Design the soft body of the brush that sweeps dirt from walls and corners under a robot vacuum. It turns at 250 rpm and jams at 0.15 Nm. It strikes chair legs all day and must not mark them.

Heights are from the floor, radii from the spindle. The belly above is at 14.1 mm. A hard nylon hub drives the brush: a hexagon 13 mm across flats from 7.5 to 9.1 mm, with a 9.2 mm stem up to 12.8 mm. A screw enters the hub from below, its head 4.2 mm wide and reaching down to 5.7 mm. A cap with a 7.7 mm plug and a 10 mm rim covers it, the rim's top at 4.8 mm.

Two bought nylon bristle bundles, 27 mm long, do the sweeping. Their tips have to lie on the floor at 65 mm or more. 300,000 a year.

Arms that hit furniture all day should bend and spring back, so the body is TPU. It is moulded straight over the hub and the two bristle bundles, which leaves nothing to glue.

The arms end at a radius of 43 mm. Each bundle is held over 3 mm and stands out 24 mm, so its tip reaches 67 mm. From the hub the arms slope down until their middle is 2.2 mm above the floor, where the bristles start. They are 2.8 mm thick, so their underside stays 0.8 mm clear. Each is about 5 mm wide at the root, 3.4 mm half way and 4 mm at the bundle, and sweeps back by 22°. The two stand 125° apart.

In the middle a dome, 26 mm across at the top, surrounds the hexagon, which passes the 0.15 Nm without relying on the bond. Above the hexagon the dome is hollow, but only from 10.6 mm up. A hollow right down to the hexagon's top at 9.1 mm would be 17.2 mm across there against 15 mm over the corners, and only the bond would stop a snagged arm from pulling the body down off the hub. So 1.5 mm of TPU closes over the hexagon, right up to the stem, and overlaps it by 1.9 mm even at the flats. A 7.4 mm hole below takes the screw's head, and the cap's 7.7 mm plug grips in it.

The part in FreeCAD (millimetres):

```python
"""Side brush."""

import math
import FreeCAD as App
import Part
from FreeCAD import Vector

X, Y, Z = Vector(1, 0, 0), Vector(0, 1, 0), Vector(0, 0, 1)


def polar(r, angle, centre=(0, 0)):
    return centre[0] + r * math.cos(math.radians(angle)), centre[1] + r * math.sin(math.radians(angle))


BRUSH_BOX_Z = 30.5
BRUSH_ARMS = (172, 297)
BRUSH_ARM_R = 43
BRUSH_SWEEP = -22
BRISTLE_L = 24


def hexagon(af):
    return outline(*[polar(af / math.sqrt(3), 60 * k) for k in range(6)])


def outline(*steps):
    """A closed outline: a point is reached by a line, a pair of points by an arc through the first."""
    edges, here = [], steps[0]
    for step in (*steps[1:], steps[0]):
        curved = isinstance(step[0], tuple)
        there = step[1] if curved else step
        if math.dist(here, there) > 1e-6:
            if curved:
                curve = Part.Arc(Vector(*here, 0), Vector(*step[0], 0), Vector(*there, 0))
            else:
                curve = Part.LineSegment(Vector(*here, 0), Vector(*there, 0))
            edges.append(curve.toShape())
        here = there
    return Part.Face(Part.Wire(edges))


def prism(face, z0, z1):
    return face.translated(Vector(0, 0, z0)).extrude(Vector(0, 0, z1 - z0))


def lathe(profile, a0=0):
    """A profile of radius and height, revolved about an upright axis."""
    face = outline(*profile).rotated(Vector(), X, 90)
    return face.revolve(Vector(), Z, 360).rotated(Vector(), Z, a0)


BRUSH_SEAT = 23
BRUSH_HUB_TOP = BRUSH_BOX_Z - 17.7
BRUSH_CAP_Z = 4
ARM_TIP_Z = 2.2
TUFT_TILT = 10


def brush_arm_plan(angle):
    def side(w):
        return [polar(r, angle + BRUSH_SWEEP * t + math.degrees(w * k / r))
                for r, t, k in ((9, -1, 1.3), (26, -0.25, 0.85), (BRUSH_ARM_R, 0, 1))]

    a, b = side(2), side(-2)
    return outline(a[0], (a[1], a[2]), b[2], (b[1], b[0]))


def make_bristle_tuft():
    """A bundle of nylon bristles along x, its root at the origin, bent as it lies on the floor."""
    knee = (ARM_TIP_Z - 0.65) / math.sin(math.radians(TUFT_TILT))
    middle = [(-4, 0), (knee, 0), polar(20, TUFT_TILT, (knee, 0))]
    strands = [p for k in range(-2, 3) for p in ((BRISTLE_L, 1.5 * k - 0.45), (BRISTLE_L, 1.5 * k + 0.45), (0.45 * BRISTLE_L, 0.75 * k + 0.38))][:-1]
    tuft = prism(outline((-3, 0.8), (-3, -0.8), (0, -0.8), *strands, (0, 0.8)), -1, 5)
    bend = outline(*[(x, z - 0.6) for x, z in middle], *[(x, z + 0.6) for x, z in reversed(middle)])
    return tuft.common(prism(bend, -5, 5).rotated(Vector(), X, 90))


TUFT_PLACES = [
    App.Placement(Vector(), App.Rotation(Z, a)) * App.Placement(Vector(BRUSH_ARM_R, 0, ARM_TIP_Z), App.Rotation(Y, TUFT_TILT))
    for a in BRUSH_ARMS
]


def brush_arms():
    """The arms, cut from a layer that slopes down to the floor."""
    low, high = -1.4, 1.4
    layer = lathe([
        (0, 9 + low), (11, 9 + low), ((24, 5.6 + low), (39, ARM_TIP_Z + low)), (80, ARM_TIP_Z + low),
        (80, ARM_TIP_Z + high), (39, ARM_TIP_Z + high), ((24, 5.6 + high), (11, 9 + high)), (0, 9 + high),
    ], a0=54)
    return [prism(brush_arm_plan(a), 0, 14).common(layer) for a in BRUSH_ARMS]


BRUSH_FLANGE, BRUSH_HUB_HEX = (BRUSH_BOX_Z - BRUSH_SEAT, BRUSH_BOX_Z - BRUSH_SEAT + 1.6), 13
BRUSH_HOLLOW_Z = BRUSH_FLANGE[1] + 1.5  # the layer under the hollow holds the body on the hub's hexagon


def make_side_brush():
    brush = lathe([(0, BRUSH_CAP_Z + 0.8), (6.4, BRUSH_CAP_Z + 0.8), ((10.8, 7.6), (13, BRUSH_HUB_TOP)), (0, BRUSH_HUB_TOP)], a0=54)
    brush = brush.multiFuse(brush_arms()).removeSplitter()
    brush = brush.cut(lathe([(0, BRUSH_HUB_TOP), (0, BRUSH_HOLLOW_Z), (9.5, BRUSH_HOLLOW_Z), (10.8, BRUSH_HUB_TOP)]))
    brush = brush.cut(prism(hexagon(BRUSH_HUB_HEX), *BRUSH_FLANGE))

    # the hub's stem
    stem_h = BRUSH_HUB_TOP - BRUSH_FLANGE[1]
    stem_top_r = 9.2 / 2 - stem_h * math.tan(math.radians(1))
    brush = brush.cut(Part.makeCone(9.2 / 2, stem_top_r, stem_h, Vector(0, 0, BRUSH_FLANGE[1])))
    brush = brush.cut(Part.makeCylinder(7.4 / 2, BRUSH_FLANGE[0] - BRUSH_CAP_Z, Vector(0, 0, BRUSH_CAP_Z)))

    tuft = make_bristle_tuft()
    for place in TUFT_PLACES:
        brush = brush.cut(tuft.transformed(place.toMatrix()))
    return brush.removeSplitter()


result = make_side_brush()
Part.show(result)
```
